This is the chassis of a plug-in server power supply, and everything else hangs on it. Millimetres from the outer bottom corner, socket end, latch side (x across, y rearward, z up):
1. Case 68×185×38.5; a bay key needs x>66.2, z>35 free to y 30.
2. Board underside at z 4, on M3 points (8,20), (62,30.5), (61,138.5), (7.5,162.5), (37.5,91.5); M4 earth point (20.4,158). The board's card edge, x 4.6–58.6, runs out through the front, with copper that must clear the steel.
3. Rear, as (x,z): 40×28 fan at (46.4,20.2), holes on a 32 square; snap-in inlet 19.8×27.2 at (12.6,16.1); lamp hole 4.4 at (20,34.8); latch slot x<15.4, z>35.9.
4. Grip 43.2 wide, centred at (46.4,18.8), pulled with 100 N. Each of its roots, 6 wide and 12.6 high, takes an ear 8 long and 8 high, and a countersunk 2.5 screw at y 189.7.
5. The cover closes top, near side and front, sliding 3 rearward. Its bottom flange reaches x 3.2 and ends at y 178, notched 10 long from y 9, 82, 152; hook y 43–51, below z 36.4, hung from the top at y 43–48. M3 screws: top (63.2,147.2); side y 180.2, z 32.8.
6. 300,000 yearly.

One 0.8 galvanised steel pressing from a progressive die does all of this; at this volume the die costs less than joining several pieces.

The fan is taller than the case, so the floor is cut away beneath it. The far wall and a short inner wall run on through the panel as ears for the grip. Each takes 50 N on about 3.8 mm² beside its screw hole, or 13 MPa, and the panel is left out of the pull.

The panel carries the fan guard as four pierced windows, and 5.8 holes for rubber grommets.

Three claws, 8 wide, rise from the floor. The cover's notches pass them, and after the 3 mm slide each claw holds 2.5 of flange. A lip on the far wall does the same for the hook. The two cover screws go into collars drawn from the sheet, which give 1.8 of thread where 0.8 would hold fewer than two turns.

Holes for the board's standoffs are countersunk from below, so that nothing stands out under the case.

The part in FreeCAD (millimetres):

```python
"""Base. Floor, far wall, inner wall and fan-end panel. Both walls run on as the handle's ears, so that its pull passes the panel by."""

import math

import FreeCAD as App
import Part
from FreeCAD import Vector

WIDTH, LENGTH, HEIGHT = 68, 185, 38.5
T, R = 0.8, 0.8  # sheet, inside radius of its bends
RO, RELIEF, PLAY = R + T, 1, 0.3
ROOF, FAR, PANEL = HEIGHT - T, WIDTH - T, LENGTH - T  # inner faces
SLIDE = 3  # the cover slides this far toward the handle to lock
NOTCH_Y = (9, 82, 152)
FLANGE_X = 3.2
FLANGE_END = 178
FLOOR_X, CLAW_W, CLAW_ANGLE, CLAW_RUN = FLANGE_X + PLAY, 8, 35, 1.1  # the floor's claws lie over the cover's flange
HOOK_Y, HOOK_W, LIP_X, LIP_END = 43, 5, 60, 152  # the cover's hook under the far wall's lip
KEY_Y = 30
KEY_Z = 35
EAR_SINK = (4.4, 2.7, 120)
TOP_SCREW, SIDE_SCREW = (63.2, 147.2), (180.2, 32.8)
CUT_Y = 154.8
STANDOFFS, EARTH_AT = [(8, 20), (62, 30.5), (61, 138.5), (7.5, 162.5), (37.5, 91.5)], (20.4, 158)
STANDOFF_SINK = (4.8, 4.2, 90)
COLLAR_H = 1
EARTH_SINK = (6, 5.4, 90)
FAN_X = 46.4
FAN_Z = 20.2
FAN = 40
FAN_HOLES = 32
FAN_CORNER = 4
GROMMET_NECK = 5.8
GUARD_HUB = 21.6
GUARD_WINDOW = [(7.5, 17.8), (-7.5, 17.8), (-11.2, 15), (-11.2, 10.6), (-8, 4.2), (0, 0), (3.6, 9.3), (10, 12.4), (11.2, 15)]
HANDLE_Z = 18.8
HANDLE_W = 43.2
ROOT_W = 6
ROOT_H = 12.6
EAR_X, EAR_H, EAR_L, EAR_SCREW = FAN_X - HANDLE_W / 2, 8, 8, 4.7
INLET_X, INLET_Z, INLET_CUT = 12.6, 16.1, (19.8, 27.2)
SILL_END, SNUG = INLET_X + 3.8, 0.1
LED_AT, LED_HOLE = (20, 34.8), 4.4
LATCH_Z = 36.4
SLOT_X = 15.4
SLOT_Z = LATCH_Z - 0.5
BOARD_Z = 4
CARD_X = (4.6, 58.6)
UP, DOWN, NEAR, AWAY = Vector(0, 0, 1), Vector(0, 0, -1), Vector(-1, 0, 0), Vector(1, 0, 0)
FRONT, BACK = Vector(0, -1, 0), Vector(0, 1, 0)


def block(x0, x1, y0, y1, z0, z1):
    """A box between its limits."""
    return Part.makeBox(x1 - x0, y1 - y0, z1 - z0, Vector(x0, y0, z0))


def outline(points):
    """A flat face between its corners."""
    return Part.Face(Part.makePolygon(points + points[:1]))


def edges_along(body, axis):
    """The edges that run along an axis."""
    return [e for e in body.Edges if abs(e.tangentAt(e.FirstParameter).dot(axis)) > 0.999]


def rounded(body, radius, axis):
    """The body with all its edges along an axis filleted."""
    return body.makeFillet(radius, edges_along(body, axis))


def bend(a, b, start, end):
    """A bend about the line a-b, from one direction round to the other."""
    a, b = Vector(a), Vector(b)
    profile = outline([a + start * R, a + start * RO, b + start * RO, b + start * R])
    return profile.revolve(a, start.cross(end), math.degrees(start.getAngle(end)))


def countersink(body, place, inward, mouth, hole, cone):
    """A countersunk hole through the sheet."""
    depth = (mouth - hole) / 2 / math.tan(math.radians(cone / 2))
    body = body.cut(Part.makeCylinder(hole / 2, T, place, inward))
    return body.cut(Part.makeCone(mouth / 2, hole / 2, depth, place, inward))


def collar(body, place, inward):
    """An extruded collar behind the sheet, tapped M3."""
    body = body.fuse(Part.makeCylinder((3 + T) / 2, T + COLLAR_H, place, inward))
    return body.cut(Part.makeCylinder(3 / 2, T + COLLAR_H, place, inward))


def ear(x):
    """A wall's end that carries the handle."""
    body = block(x, x + T, wall_end, LENGTH + EAR_L, ear_z0, ear_z1)
    return body.makeFillet(1.5, [e for e in edges_along(body, AWAY) if e.CenterOfMass.y > LENGTH])


wall_end, wall_top, edge = LENGTH - RO, 38, WIDTH - RO
ear_z0, ear_z1, inlet_top = HANDLE_Z - EAR_H / 2, HANDLE_Z + EAR_H / 2, INLET_Z + INLET_CUT[1] / 2
fan_x0, fan_z0, fan_z1 = FAN_X - FAN / 2, FAN_Z - FAN / 2, FAN_Z + FAN / 2
claw_x, claw_y = FLOOR_X + 2.2, [y - SLIDE + 0.5 for y in NOTCH_Y]
inner_x, inner_y, sill_x = EAR_X - R, CUT_Y + 8, T + SNUG

# floor
corners = [(FLOOR_X, RO), (edge, RO), (edge, wall_end), (65, wall_end), (65, CUT_Y), (inner_x, CUT_Y), (inner_x, wall_end),
           (sill_x, wall_end), (sill_x, FLANGE_END + RELIEF), (FLOOR_X, FLANGE_END + RELIEF)]
base = outline([Vector(x, y, 0) for x, y in corners]).extrude(UP * T)
cut_corner = Vector(inner_x, CUT_Y, T / 2)
base = base.makeFillet(3, [e for e in edges_along(base, UP) if (e.CenterOfMass - cut_corner).Length < 0.01])
for y in claw_y:
    base = base.cut(block(0, claw_x + 0.4, y - RELIEF, y + CLAW_W + RELIEF, 0, T))
    base = base.fuse(block(claw_x, claw_x + 1, y, y + CLAW_W, 0, T))
for places, sink in ((STANDOFFS, STANDOFF_SINK), ([EARTH_AT], EARTH_SINK)):
    for x, y in places:
        base = countersink(base, Vector(x, y, 0), UP, *sink)

# claws
tilt = math.radians(CLAW_ANGLE)
slope = Vector(-math.sin(tilt), 0, -math.cos(tilt))
along = Vector(-math.cos(tilt), 0, math.sin(tilt))
for y in claw_y:
    first, width = Vector(claw_x, y, RO), Vector(0, CLAW_W, 0)
    second = first + slope * (R + RO) + along * CLAW_RUN
    base = (
        base.fuse(bend(first, first + width, DOWN, slope))
        .fuse(block(-CLAW_RUN, 0, 0, CLAW_W, -RO, -R).rotated(Vector(0, 0, 0), BACK, CLAW_ANGLE).translated(first))
        .fuse(bend(second, second + width, slope * -1, UP))
        .fuse(block(RO, second.x, y, y + CLAW_W, second.z + R, second.z + RO))
    )

# lip under the card edge
lip = block(FLOOR_X, edge - RELIEF, 0, T, RO, BOARD_Z).cut(
    rounded(block(6.4, CARD_X[1] + 1, 0, T, BOARD_Z - 1, BOARD_Z + 1), 0.5, BACK)
)
base = base.fuse(bend((FLOOR_X, RO, RO), (edge - RELIEF, RO, RO), DOWN, FRONT)).fuse(lip)

# sill that the inlet's lower barb snaps behind; its post closes the cut-out, sets the panel's height and leans on the cover's wall
base = (
    base.fuse(bend((sill_x, wall_end, RO), (SILL_END, wall_end, RO), DOWN, BACK))
    .fuse(block(sill_x, SILL_END, PANEL, LENGTH, RO, inlet_top - INLET_CUT[1]))
    .fuse(block(sill_x, INLET_X - INLET_CUT[0] / 2, PANEL, LENGTH, RO, inlet_top - SNUG))
)

# inner wall, folded up from under the fan
corners = [(inner_y, RO), (wall_end, RO), (wall_end, RO + RELIEF), (PANEL - 0.2, RO + RELIEF), (PANEL - 0.2, 30), (PANEL - 6, 30), (inner_y, 8)]
inner = outline([Vector(EAR_X, y, z) for y, z in corners]).extrude(AWAY * T).fuse(ear(EAR_X))
base = base.fuse(bend((inner_x, inner_y, RO), (inner_x, wall_end, RO), DOWN, AWAY)).fuse(inner)

# far wall
wall = (
    block(FAR, WIDTH, T + PLAY, wall_end, RO, ROOF - RO)
    .cut(block(FAR, WIDTH, 0, KEY_Y, KEY_Z, HEIGHT))
    .fuse(block(FAR, WIDTH, CUT_Y + 1, wall_end, 30, wall_top))
    .cut(block(FAR, WIDTH, wall_end - 2.5, wall_end - 1, wall_top - 1.2, wall_top))
    .fuse(block(FAR, WIDTH, wall_end, PANEL - 0.2, RO + RELIEF, ear_z0))
    .fuse(ear(FAR))
)
base = base.fuse(bend((edge, RO, RO), (edge, wall_end, RO), DOWN, AWAY)).fuse(wall)
for y0, y1 in ((STANDOFFS[1][1] + 3.5, HOOK_Y - SLIDE - 0.5), (HOOK_Y + HOOK_W + PLAY, LIP_END)):
    base = base.fuse(bend((edge, y0, ROOF - RO), (edge, y1, ROOF - RO), AWAY, UP))
    base = base.fuse(block(LIP_X, edge, y0, y1, ROOF - T, ROOF))
x, y = STANDOFFS[2]  # way in for a board screw
base = base.cut(rounded(block(x - 5, x + 3.5, y - 3.5, y + 3.5, ROOF - T, ROOF), 1, UP))

# panel
panel = (
    rounded(block(fan_x0, edge, PANEL, LENGTH, fan_z0, fan_z1), FAN_CORNER, BACK)
    .fuse(block(FAN_X, edge, PANEL, LENGTH, RO + RELIEF, wall_top))
    .fuse(block(T + RO, FAN_X, PANEL, LENGTH, T + 0.1, HEIGHT))
    .cut(block(0, SLOT_X, PANEL, LENGTH, SLOT_Z, HEIGHT))
    .cut(block(0, SILL_END + RELIEF, PANEL, LENGTH, 0, inlet_top))
    .cut(block(INLET_X - INLET_CUT[0] / 2, INLET_X + INLET_CUT[0] / 2, PANEL, LENGTH, inlet_top - INLET_CUT[1], inlet_top))
)
panel = panel.cut(Part.makeCylinder(LED_HOLE / 2, T, Vector(LED_AT[0], PANEL, LED_AT[1]), BACK))
fan = Vector(FAN_X, PANEL, FAN_Z)
hub = Part.makeCylinder(GUARD_HUB / 2, T).rotated(Vector(0, 0, 0), AWAY, -90).translated(fan)
guard_window = outline([fan + Vector(x, 0, z) for x, z in GUARD_WINDOW]).extrude(BACK * T).cut(hub)
guard_window = rounded(guard_window, 0.8, BACK)
for angle in (0, 90, 180, 270):
    panel = panel.cut(guard_window.rotated(fan, BACK, angle))
for x in (-FAN_HOLES / 2, FAN_HOLES / 2):  # seat of a 40 mm fan
    for z in (-FAN_HOLES / 2, FAN_HOLES / 2):
        panel = panel.cut(Part.makeCylinder(GROMMET_NECK / 2, T, fan + Vector(x, 0, z), BACK))
panel = (
    panel.fuse(block(fan_x0, EAR_X + ROOT_W, PANEL, LENGTH, HANDLE_Z - ROOT_H / 2, HANDLE_Z + ROOT_H / 2))
    .cut(block(INLET_X, EAR_X + T + PLAY, PANEL, LENGTH, ear_z0 - SNUG, ear_z1 + SNUG))
    .cut(block(edge - EAR_L - 0.8, WIDTH, PANEL, LENGTH, ear_z0 - RELIEF, ear_z1 + RELIEF))
)
base = (
    base.fuse(bend((edge, wall_end, ear_z1 + RELIEF), (edge, wall_end, wall_top), AWAY, BACK))
    .fuse(panel)
    .fuse(bend((T + RO, wall_end, inlet_top), (T + RO, wall_end, SLOT_Z), BACK, NEAR))
    .fuse(block(T, 2 * T, SIDE_SCREW[0] - 4, wall_end, inlet_top, SLOT_Z))
)

base = collar(base, Vector(TOP_SCREW[0], TOP_SCREW[1], ROOF), DOWN)
base = collar(base, Vector(T, SIDE_SCREW[0], SIDE_SCREW[1]), AWAY)
base = countersink(base, Vector(EAR_X, LENGTH + EAR_SCREW, HANDLE_Z), AWAY, *EAR_SINK)
base = countersink(base, Vector(WIDTH, LENGTH + EAR_SCREW, HANDLE_Z), NEAR, *EAR_SINK)

result = base.removeSplitter()
Part.show(result)
```
